This screw raises and lowers the hob slide of a gear hobbing machine. It hangs from the cap of the column, and its lower end is free.
- Thrust: up to 15 kN, both ways.
- Nut: Tr40x10, 80 mm long, fixed in the slide.
- Datum: the underside of the lower bearing's inner ring; heights are from there.
- The nut works between 596 and 131 mm below.
- Two angular contact bearings of 30 mm bore stand at 0 to 16 and 100 to 116 mm, with a spacer between.
- A worm wheel turns the screw with about 50 N m. Its hub has a 28 mm bore and an 8 mm keyway, and reaches from 116 to 153 mm.
- The wheel is put into its closed room first. The screw then comes up from below, and only the top stays open.
- Oil runs down it. We need 60 a year.

The last points shape the top end. A key already in the shaft could not pass the bearings, so the key seat runs out through the end and the key is dropped in from above, after the wheel.

Upward thrust goes from a 40 mm shoulder into the lower bearing. Downward thrust hangs on a washer over the wheel's hub, held by one M10 screw in the end: 15,000 / 58 = 259 MPa. So it wants a screw of class 8.8 or better. The washer is worse off. It is 36 mm across and 5 mm thick with an 11 mm hole, and the thrust bends it over the 7 mm between the screw's head and the hub's bore: 15,000 x 7 / 2π = 16,700 N mm on 12.5 x 5² / 6 = 52 mm³, or about 320 MPa. That is too near the yield of C45, so the washer must be made 8 mm thick, which brings it down to 125 MPa. The model doesn't have the washer yet. The 28 mm neck above the thread sees only 24 MPa from the thrust.

The thread is 540 mm long and outruns the nut by 33 mm below, of which the end's chamfer takes 6, and by 42 above. The neck lets the threading tool run out.

I take bright C45 bar of 40 mm, so the crest of the thread needs no turning. Thread and steps are cut against the tailstock. The 30 mm journal and the wheel's seat are then ground. The free end has a 60° centre hole for the tailstock, 4 mm with a mouth of 8.5, and a chamfer of 6 mm at 45°. Cut off square, the thread would end in a feather edge, and that edge would have to start in the nut. The thread is 5.5 mm deep, so the chamfer reaches 0.5 mm below its root and leaves a face of 28 mm, which finds its own way into the nut.

CAD program (CadQuery, mm):

```python
"""Vertical screw."""

import math
import cadquery as cq

SLIP = 0.02
SEAT = 28
HUB = 37
KEY_W = 8
KEY_L = 32
KEY_DEEP = 4
BEARINGS = {"6204": (20, 28.6, 47, 14), "6206": (30, 40.2, 62, 16), "7206": (30, 40.2, 62, 16), "7011": (55, 66, 90, 18),
            "32011": (55, 72, 90, 23), "32913": (65, 78, 90, 17)}  # bore, inner ring, outside, width
JOURNAL = BEARINGS["6206"][0]
SLEEVE_FLANGE = 20
REACH = 96
SCREW_D, SCREW_LEAD = 40, 10  # Tr40x10, ISO 2904
SCREW_ROOT = SCREW_D - SCREW_LEAD - 1
GROOVE_W, GROOVE_ANGLE = 0.634 * SCREW_LEAD, 15  # width: at diameter SCREW_D
END_CHAMFER = 6  # of the free end: 0.5 deeper than the thread, so that no feather edge is left
CENTRE = (4, 8.5, 60, 8)  # centre hole DIN 332 A 4x8.5: drill, mouth, angle, depth
END_PLAY = 0.2
WHEEL_NOSE = 14
TOP_Z = 1865
SCREW_SEAT = TOP_Z - WHEEL_NOSE - SLEEVE_FLANGE
SCREW_THREAD_Z = (SCREW_SEAT - 725, SCREW_SEAT - 185)


def helical_groove(span):
    """It runs out beyond both ends of the span. A ridge lies on +x at z = 0."""
    slope = math.tan(math.radians(GROOVE_ANGLE))
    top, floor = GROOVE_W / 2 + 0.5 * slope, GROOVE_W / 2 - (SCREW_D - SCREW_ROOT) / 2 * slope
    helix = cq.Wire.makeHelix(SCREW_LEAD, SCREW_LEAD, SCREW_D / 2)
    turn = (
        cq.Workplane("XZ")
        .polyline([(SCREW_ROOT / 2, -floor), (SCREW_D / 2 + 0.5, -top), (SCREW_D / 2 + 0.5, top), (SCREW_ROOT / 2, floor)])
        .close()
        .sweep(cq.Workplane(obj=helix), isFrenet=True)
        .rotate((0, 0, 0), (0, 0, 1), 90)
        .val()
    )
    heights = [(k + 0.5) * SCREW_LEAD + SCREW_LEAD / 4
               for k in range(math.floor(span[0] / SCREW_LEAD) - 2, math.ceil(span[1] / SCREW_LEAD) + 1)]
    return cq.Workplane().newObject([turn.moved(cq.Location((0, 0, z))) for z in heights])


def trapezoid_thread(span):
    """Tr40x10, ISO 2904, from the free end, which is chamfered and centred, up to the neck."""
    return (
        cq.Workplane(origin=(0, 0, span[0]))
        .circle(SCREW_D / 2)
        .extrude(span[1] - span[0])
        .faces("<Z")
        .chamfer(END_CHAMFER)
        .faces("<Z")
        .workplane(origin=(0, 0, span[0]))
        .cskHole(*CENTRE)
        .cut(helical_groove(span), clean=False)
    )


def stepped(start, steps, edge=0.5):
    """A turned shaft on z from its steps (diameter, up to height), with broken ends."""
    profile, z = [], start
    for d, end in steps:
        profile += [(d / 2, z), (d / 2, end)]
        z = end
    first, last = profile[0][0], profile[-1][0]
    points = [(0, start), (first - edge, start), (first, start + edge), *profile[1:-1], (last, z - edge), (last - edge, z), (0, z)]
    return cq.Workplane("XZ").polyline(points).close().revolve(360, (0, 0, 0), (0, 1, 0))


SCREW_KEY, SCREW_KEY_L = SLEEVE_FLANGE + HUB - END_PLAY - (KEY_L - KEY_W) / 2, KEY_L + KEY_W


def make_vertical_screw():
    """Hangs from two angular contact bearings in the cap. Its key seat is open, so the key goes in after the wheel.

    z = 0 lies 96 mm above the brief's datum, the underside of the lower bearing's inner ring.
    """
    span, end = [z - SCREW_SEAT for z in SCREW_THREAD_Z], SLEEVE_FLANGE + HUB - 1
    shaft = stepped(span[1] - 1, [(SEAT, span[1] + 16), (SCREW_D, -REACH), (JOURNAL, SLEEVE_FLANGE - 0.5), (SEAT - SLIP, end)])
    key_seat = (
        cq.Workplane("YZ", origin=(SEAT / 2 - KEY_DEEP, 0, SCREW_KEY))
        .slot2D(SCREW_KEY_L, KEY_W, 90)
        .extrude(KEY_DEEP + 1)
    )
    return (
        trapezoid_thread(span)
        .union(shaft)
        .cut(key_seat)
        .faces(">Z")
        .workplane(origin=(0, 0, end))
        .hole(10, 24)
    )


result = make_vertical_screw()
```
